- Holds one suction cup of a gripper, lets it give by 12 mm and brings it vacuum. Distances run back from the face on which the cup's fitting seats.
- Cup: G1/4 male thread, 9.5 mm long.
- Guide: two plain bushes, bore 10 mm, over a span from 29 to 77 mm. At rest the stem is pushed forward and must not leave them; pushed in by 12 mm, it must stop on the front bush.
- Spring: 22 mm outside, 1.5 mm wire, from a fixed face at 50 mm; it should be 33 mm long at rest.
- Hose: an M5 elbow fitting at the rear end.
- Loads: 170 N along the axis, 40 N sideways at the cup's lip, 28 mm in front of the seat.
- The gripper has two cups, so 80 a year.

Everything is round, so this is a lathe part, turned from stainless 303, which cuts easily and doesn't rust in the bushes.

A 23 mm collar, 17 mm long, does three jobs. It holds the G1/4 thread, seats the spring at 50 − 33 = 17 mm, and meets the front bush after 29 − 17 = 12 mm. Two flats 19 mm apart take a spanner.

Behind it the stem is 9.94 mm thick for a free fit. Vacuum passes through a 5 mm hole from the front and a 4 mm hole from the rear, which overlap by 2 mm, so neither drill goes the whole 83 mm. The side load gives 40 N x 57 mm / 90 mm³ = 25 MPa at the front bush.

A groove at 77 mm takes a clip that holds the stem against the spring. Its 8 mm root lies over the M5 thread and leaves 1.5 mm of wall: 170 N makes under 6 MPa there.

The model, in build123d:

```python
"""Cup stem. Z points forward, to the cup. The cup's fitting seats at z = 142, so what lies 17 mm back from there is at z = 125."""

import math
from collections import namedtuple
from build123d import *

TOOL_REACH = 170
X, Y, Z = Vector(1, 0, 0), Vector(0, 1, 0), Vector(0, 0, 1)
DOWN = (Align.CENTER, Align.CENTER, Align.MAX)
LEAD_IN = 0.5
PITCH = {3: 0.5, 4: 0.7, 5: 0.8, 6: 1, 8: 1.25, 10: 1.5, 12: 1.75}
Holes = namedtuple("Holes", "face points d depth kind head sink pitch", defaults=("drill", 0, 0, 0))


def face(origin, out, along=None):
    """A face of a piece; its normal points out of the metal."""
    return Plane(origin, x_dir=along or (Y if abs(out.X) > 0.5 else X), z_dir=out)


def both(size):
    return -size, size


def tapped(on, points, d, depth, pitch=0):
    return Holes(on, points, d, depth, "tap", pitch=pitch or PITCH[d])


CENTRE = [(0, 0)]
SUCTION_H = 22  # height of the rubber
SUCTION_DT = 13.16  # thread diameter, major
SUCTION_PITCH = 1.337  # thread pitch
SUCTION_HEX_H = 6  # height of the hexagon
CUP_HEIGHT = SUCTION_HEX_H + SUCTION_H  # from the fitting's seat to the cup's lip
STEM_D = 10
STEM_FROM = 59
STEM_COLLAR = 125
STEM_TO = TOOL_REACH - CUP_HEIGHT
GUIDE_FROM = 65
COLLAR_D, COLLAR_FLATS = 23, (19, 8)


def level(z):
    return Plane.XY.offset(z)


def edge_list(points):
    """Corners (r, z) of a turned section; a third number is that corner's chamfer."""
    out = []
    for before, (r, z, *cut), after in zip(points[-1:] + points[:-1], points, points[1:] + points[:1]):
        if not cut:
            out.append((r, z))
            continue
        for other in (before, after):
            share = cut[0] / math.dist((r, z), other[:2])
            out.append((r + (other[0] - r) * share, z + (other[1] - z) * share))
    return out


def half_section(points):
    with BuildSketch(Plane.XZ) as sketch:
        with BuildLine():
            Polyline(*edge_list(points), close=True)
        make_face()
    return sketch.sketch


def drilled_size(holes):
    """Diameter and full depth of the drill."""
    if holes.kind == "tap":
        return round((holes.d - holes.pitch) * 20) / 20, holes.depth + 2 * holes.pitch
    return (holes.d - 0.2, holes.depth + 1) if holes.kind == "ream" else (holes.d, holes.depth)


def hole_form(holes):
    r, (drill, deep) = holes.d / 2, drilled_size(holes)
    point = [(drill / 2, -deep), (0, -deep - drill / 2 * math.tan(math.radians(20)))]
    if holes.kind == "seat":
        side = [(r + LEAD_IN, 0), (r, -LEAD_IN), (r, -deep), (0, -deep)]
    elif holes.kind in ("open", "spot"):
        side = [(r, 0), (r, -deep), (0, -deep)]
    elif holes.kind == "sunk":
        side = [(holes.head / 2, 0), (r, r - holes.head / 2), *point]
    elif holes.kind in ("tap", "ream"):
        side = [(r, 0), (r, -holes.depth), (drill / 2, -holes.depth), *point]
    else:
        side = [(holes.head / 2, 0), (holes.head / 2, -holes.sink), (r, -holes.sink), *point] if holes.sink else [(r, 0), *point]
    with BuildPart() as form:
        revolve(half_section([(0, 0), *side]), Axis.Z)
    return form.part


def machine(table):
    """Cuts a table of holes into the part being built."""
    for holes in table.values():
        form = hole_form(holes)
        with Locations(*[holes.face.location * Pos(x, y) for x, y in holes.points]):
            add(form, mode=Mode.SUBTRACT)


C = LEAD_IN
STEM_PROFILE = [(0, STEM_FROM), (STEM_D / 2 - 0.03, STEM_FROM, C), (STEM_D / 2 - 0.03, STEM_COLLAR), (COLLAR_D / 2, STEM_COLLAR), (COLLAR_D / 2, STEM_TO, C), (0, STEM_TO)]
STEM_GROOVE = (8, GUIDE_FROM - 1.05, GUIDE_FROM)  # for a DIN 6799 clip
STEM_HOLES = {"cup": tapped(level(STEM_TO), CENTRE, SUCTION_DT, 12, SUCTION_PITCH), "fitting": tapped(face((0, 0, STEM_FROM), -Z), CENTRE, 5, 6),  # G1/4 and M5 ports
              "front air way": Holes(level(STEM_TO), CENTRE, 5, 49), "rear air way": Holes(face((0, 0, STEM_FROM), -Z), CENTRE, 4, 36)}

with BuildPart() as stem:
    revolve(half_section(STEM_PROFILE), Axis.Z)
    d, low, high = STEM_GROOVE
    revolve(half_section([(d / 2, low), (STEM_D, low), (STEM_D, high), (d / 2, high)]), Axis.Z, mode=Mode.SUBTRACT)
    across, deep = COLLAR_FLATS
    with Locations(*[(x, 0, STEM_TO) for x in both(across / 2 + 2)]):
        Box(4, COLLAR_D, deep, align=DOWN, mode=Mode.SUBTRACT)
    machine(STEM_HOLES)

result = stem.part
```
